Six of these carry the front of an ion source on its back plate, 296 mm apart. At 40 sources a year that is 240 pieces, and one design must serve all six places.

Heights count from the back plate.

- Each end meets a plate with an M6 clearance hole, 281.4 mm from the source's axis. The M6 screws are vented.
- The shroud, of 289.5 mm inside radius, slides over the posts. M4 screws come through it radially at 34 and 257 mm.
- Three of the posts also carry a ceramic comb for the coil. Its face lies 8 mm to one side of the post's centre line, with M4 screws at 170 and 230 mm.
- Apart from the combs, live parts and their insulators take the room inside radius 268 mm.

When the source hangs from a side port, the six share 750 N across their upper ends. They stand in vacuum and are baked at 150 °C.

A square bar gives flat faces for both the shroud screws and the combs, so I saw the posts from 16 mm 304 bar, face them to 296 mm, mill a 3 mm radius along the four long edges, and drill and tap them.

The outer face stands at radius 289.4 mm, just inside the shroud. The 3 mm corners matter here: drawn bar comes with sharp ones, which would reach 289.51 mm and touch it.

Each post takes 750 / 6 = 125 N. With both ends held, the bending moment is 125 × 296 / 2 = 18,500 N·mm. With its rounded corners the section has a second moment of 5,040 mm⁴. The posts face outward all round the source, so some are bent towards a corner, 10.1 mm from the centre. The stress there is 18,500 × 10.1 / 5,040 = 37 MPa, with much the same at the M4 holes. The upper end moves about 125 × 296³ / (12 × 193,000 × 5,040) = 0.28 mm.

Both ends have blind M6 threads 15 mm deep, which empty through the vented screws. The M4 holes run right through, so they trap no gas. All six posts get the comb holes, although three use them, so there is only one part to make.

The model, in build123d:

```python
"""Post. Z counts from the source's front face: the post stands on the back plate at -352 and ends at -56. X points outward."""

from build123d import *

def at(points, z, down=False):
    return [Pos(x, y, z) * Rot(180 * down, 0, 0) for x, y in points]


def radial(r, turns, heights):
    return [Rot(0, 0, a) * Pos(r, 0, z) * Rot(0, 90, 0) for a in turns for z in heights]


AXIS = [(0, 0)]
PITCH = {2: 0.4, 3: 0.5, 4: 0.7, 5: 0.8, 6: 1, 8: 1.25}
BODY_H = 372
RIM_Z = (-14, 14 - BODY_H)
POST_SCREW_Z = (-95, -318)
DECK_Z = -51
DECK_T = 5
BACK_RIM_T = 12
BACK_Z = RIM_Z[1] - BACK_RIM_T / 2
POST_W, POST_CORNER, POST_Z, POST_TAP = 16, 3, (BACK_Z + BACK_RIM_T, DECK_Z - DECK_T), 15
POST_ENDS = at(AXIS, POST_Z[0], down=True) + at(AXIS, POST_Z[1])
COMB_SCREW_Z = (-122, -182)


def holes(places, d, depth=None):
    with Locations(*places):
        Hole(d / 2, depth)


def tapped(places, d, depth):
    holes(places, d, depth)
    holes(places, d - PITCH[d], depth + 3 * PITCH[d])


with BuildPart() as part:
    with BuildSketch(Plane.XY.offset(POST_Z[0])):
        RectangleRounded(POST_W, POST_W, POST_CORNER)
    extrude(amount=POST_Z[1] - POST_Z[0])
    tapped(POST_ENDS, 6, POST_TAP)
    holes(radial(0, [0], POST_SCREW_Z) + radial(0, [90], COMB_SCREW_Z), 4)

result = part.part
```
